In a drone's camera gimbal, this fork carries a 7 g camera head on the tilt axis and turns with it about the roll axis, ±43°, through knocks of 50 g; 500,000 a year. From the crossing of the axes (x left, y aft), the head fills x = ±8.8 and its chin reaches y = 13.6, 5 mm below the roll axis, at full down-tilt; bearing caps with 14.5 mm pilots seat at x = ±12.2, a 13.6 mm magnet cup turns inside the left one up to x = 11.4, and a lead of up to 1.1 mm must run aft from each cap and leave downward. Behind, a steel roll shaft with a grooved head, 5.8 mm across and 1.6 mm thick, starts at y = 13.7, a second 13.6 mm cup sits at y = 15.3 and needs driving through a 1.3 mm hole 4.2 mm above the axis, and fixed stops stand 50° either side of straight down at 8.3 to 9.6 mm radius, from y = 16 aft.

Stiffness between the two axes matters most, so I choose PA6 with 30% glass and mould it straight over the shaft's head. The plastic fills the groove and keeps the shaft from pulling out, without adhesive or a press fit. With a round head, though, only the plastic's shrinkage would keep the shaft from turning when the nut on its far end is tightened, and nylon loses that grip as it creeps and takes up water. So I ask the shaft's designer for two flats along the whole head, 4.4 mm apart, and the yoke is drawn round them for the plastic to key on. They lie 0.1 mm deeper than the groove, so that they cut clean through its rims, and leave over half of each rim to hold against pulling out.

The back plate is 1.6 mm thick, as deep as that head. A relief of 0.45 mm gives the chin room, which would otherwise pass the plate by only 0.1 mm.

Each arm ends in a round cheek with a 14.6 mm bore. That fits the cap's pilot and leaves 0.5 mm round the magnet cup. A 1.3 mm groove in each arm takes the lead aft and down. A slide on each side forms cheek and groove together.

On the back, a 1.2 mm peg drives the second cup, a low skirt surrounds it, and a bow stands above. The stop lug is 12° wide and meets the fixed stops at 44°, one degree past the working range.

The model, in CadQuery:

```python
"""Gimbal yoke. It is moulded over the roll shaft's head."""

import cadquery as cq

DRAFT = 1.0
CHEEK_X = (9.4, 12.2)
CHEEK_R = 8.1
CHEEK_BORE = 7.3
YOKE_Y, ARM_H = (13.7, 15.3), 7  # back plate, from the tilt axis
BAIL_R, BAIL_ARC = (8.6, 9.5, 10.4), 56  # the bow on top of the roll motor
ROLL_HEAD_D, ROLL_GROOVE = 5.8, (0.8, 0.6)  # the yoke is moulded round this head and into its groove: width, depth
ROLL_FLATS = 4.4  # across the head's two flats, which keep the shaft from turning in the yoke
LEAD_WAY = 1.3
LEAD_WAY_X = 10.15
CUP_FLOOR = 0.4
DRIVE_PEG = (4.2, 1.2)  # radius and diameter of the peg that turns with a magnet cup

plate, back = YOKE_Y


def turned(points):
    """A solid of revolution about the roll axis, from (radius, y) points."""
    return cq.Workplane("XY").polyline(points).close().revolve(360, (0, 0), (0, 1))


def yoke_gap():
    half = CHEEK_X[0]
    return (
        cq.Workplane("XY")
        .polyline([(-half - 0.1, -10), (half + 0.1, -10), (half - 0.13, plate), (0.13 - half, plate)])
        .close()
        .extrude(11, both=True)
        .edges("|Z")
        .edges(">Y")
        .fillet(2)
    )


def chin_relief():
    """Room in the yoke's plate for the head's chin at full tilt."""
    return (
        cq.Workplane("XY")
        .box(14, 1.45, 10 - ROLL_HEAD_D / 2 - 0.9, centered=(True, False, False))
        .translate((0, plate - 1, -10))
    )


def cheek_bore(end):
    """The bore of the left cheek, with the notch that clocks its cap."""
    start, notch = CHEEK_X[0] - 0.5, CHEEK_X[1] - 0.5
    bore = cq.Workplane("YZ").workplane(offset=start).circle(CHEEK_BORE).extrude(end - start)
    return bore.union(
        cq.Workplane("XY")
        .box(end - notch, 1.6, CHEEK_R + 0.5, centered=(False, True, False))
        .translate((notch, 0, -CHEEK_R - 0.5))
    )


def lead_way(end):
    """The groove in the left arm: from the cheek's bore it turns down and opens under the arm."""
    radius = ARM_H / 2 + 0.3
    half = LEAD_WAY / 2
    inner, outer = CHEEK_BORE + radius - half, CHEEK_BORE + radius + half
    return (
        cq.Workplane("YZ")
        .workplane(offset=LEAD_WAY_X)
        .moveTo(CHEEK_BORE - 1, -half)
        .lineTo(CHEEK_BORE, -half)
        .tangentArcPoint((inner, -radius), relative=False)
        .lineTo(inner, -radius - 0.5)
        .lineTo(outer, -radius - 0.5)
        .lineTo(outer, -radius)
        .tangentArcPoint((CHEEK_BORE, half), relative=False)
        .lineTo(CHEEK_BORE - 1, half)
        .close()
        .extrude(end - LEAD_WAY_X)
    )


ROLL_LUG_R, ROLL_LUG_ARC, SKIRT = (8.3, 9.6), 12, (7.2, 8, 1.9)


def sector(radii, heights, middle, arc):
    """Part of a ring about the roll axis; its middle is an angle from straight down."""
    return (
        cq.Workplane("YZ")
        .polyline([(heights[0], -radii[0]), (heights[1], -radii[0]), (heights[1], -radii[1]), (heights[0], -radii[1])])
        .close()
        .revolve(arc, (0, 0), (1, 0))
        .rotate((0, 0, 0), (0, 1, 0), middle - arc / 2)
    )


def make_roll_head():
    """A grooved head with two flats for the yoke."""
    r, middle = ROLL_HEAD_D / 2, (plate + back) / 2
    width, depth = ROLL_GROOVE
    head = turned([
        (0, plate),
        (r, plate),
        (r, middle - width / 2),
        (r - depth, middle - width / 2),
        (r - depth, middle + width / 2),
        (r, middle + width / 2),
        (r, back),
        (0, back),
    ])
    return head.intersect(cq.Workplane("XY").box(2 * ROLL_HEAD_D, 3 * back, ROLL_FLATS))


# arms and back plate
arms = (
    cq.Workplane("ZX")
    .placeSketch(cq.Sketch().rect(ARM_H + 0.6, 23).vertices().fillet(0.6))
    .extrude(back, taper=DRAFT)
)
plan = (
    cq.Workplane("XY")
    .box(26, back + 20.01, 20, centered=(True, False, True))
    .translate((0, -20, 0))
    .edges("|Z")
    .fillet(5.6)
)
cheek = (
    cq.Workplane("YZ")
    .workplane(offset=CHEEK_X[0] - 0.5)
    .circle(CHEEK_R)
    .extrude(CHEEK_X[1] - CHEEK_X[0] + 0.5)
)
skirt = turned([
    (0, plate),
    (SKIRT[1] + 0.1, plate),
    (SKIRT[1], back + SKIRT[2]),
    (SKIRT[0], back + SKIRT[2]),
    (SKIRT[0] - 0.05, back),
    (0, back),
])
lug = sector((SKIRT[1] - 0.3, ROLL_LUG_R[1]), (back, back + SKIRT[2]), 0, ROLL_LUG_ARC)
bail = sector((SKIRT[1] - 0.3, BAIL_R[2]), YOKE_Y, 180, BAIL_ARC).cut(
    sector(BAIL_R[:2], YOKE_Y, 180, BAIL_ARC - 12)
)
drive_peg = (
    cq.Workplane("ZX", origin=(0, back, 0))
    .moveTo(DRIVE_PEG[0], 0)
    .circle(DRIVE_PEG[1] / 2)
    .extrude(CUP_FLOOR)
)
bore, groove = cheek_bore(14), lead_way(14)

yoke = (
    arms.intersect(plan)
    .union(cheek)
    .union(cheek.mirror("YZ"))
    .union(skirt)
    .union(lug)
    .union(bail)
    .union(drive_peg)
    .cut(yoke_gap())
    .cut(chin_relief())
    .cut(bore)
    .cut(bore.mirror("YZ"))
    .cut(groove)
    .cut(groove.mirror("YZ"))
    .cut(make_roll_head())
)

result = yoke
```
